A cable chain needs a fixed end on the side of a welded steel hoist frame. Two a year.

Datum: the outer face of the frame's 10 mm side plate is y = 0, and x = 0 is the line of the chain's two screws, with x toward the frame's rails. The chain is 90 mm wide and centred on y = 70. Its end link is 50 mm long, centred on x = 0, with holes for M5 at y = 36 and 104 and a 4 mm floor. The chain leaves toward negative x.

At this height the side plate has metal only from about x = 45 to x = 91. Beyond that is a window. Chain and lines hang on the end with about 10 N, and the frame moves up and down 85 mm at 18 mm/s. The link must lie flat over its whole length.

The end link is beside the strip of side plate, not in front of it. The shelf therefore has to reach back past the strip's edge as well as outward.

A flat S235 plate does both. It runs 120 mm along the frame, from x = -25 to 95, and 115 mm out, to the chain's outer edge. It is welded to the side plate along about 46 mm. With 10 N at 70 mm and its own weight, the stress at the weld line is below 2 MPa, so strength sets nothing here.

The plate is 12 mm thick. An M5 x 10 screw through the 4 mm link floor enters it by 6 mm, in a thread that goes right through, so no nuts are needed underneath. It is laser cut, drilled and tapped flat, then welded and painted with the frame.

The part in CadQuery (millimetres):

```python
"""Chain shelf. Places are given in the whole station's coordinates, where the brief's datum lies at x = -1015, y = -180.
The solid's own origin is the plate's middle, at x = 35, y = 57.5 from the brief's datum; +z is up, toward the chain."""

import cadquery as cq

CHAIN_END = 50
CHAIN_W = 90

HOIST_Y = -300
CARRIAGE_Y1 = HOIST_Y + 240 / 2
LOWER_CHAIN_Y = -110

x0, x1 = -1040, -920
y0, y1 = CARRIAGE_Y1, LOWER_CHAIN_Y + CHAIN_W / 2
x, y = (x0 + x1) / 2, (y0 + y1) / 2

SHELF_LINK_SCREWS = [(x0 + CHAIN_END / 2, LOWER_CHAIN_Y + side * 68 / 2) for side in (-1, 1)]

result = (
    cq.Workplane("XY")
    .box(x1 - x0, y1 - y0, 12)
    .faces(">Z")
    .workplane(origin=(-x, -y, 0))
    .pushPoints(SHELF_LINK_SCREWS)
    .hole(5)
)
```
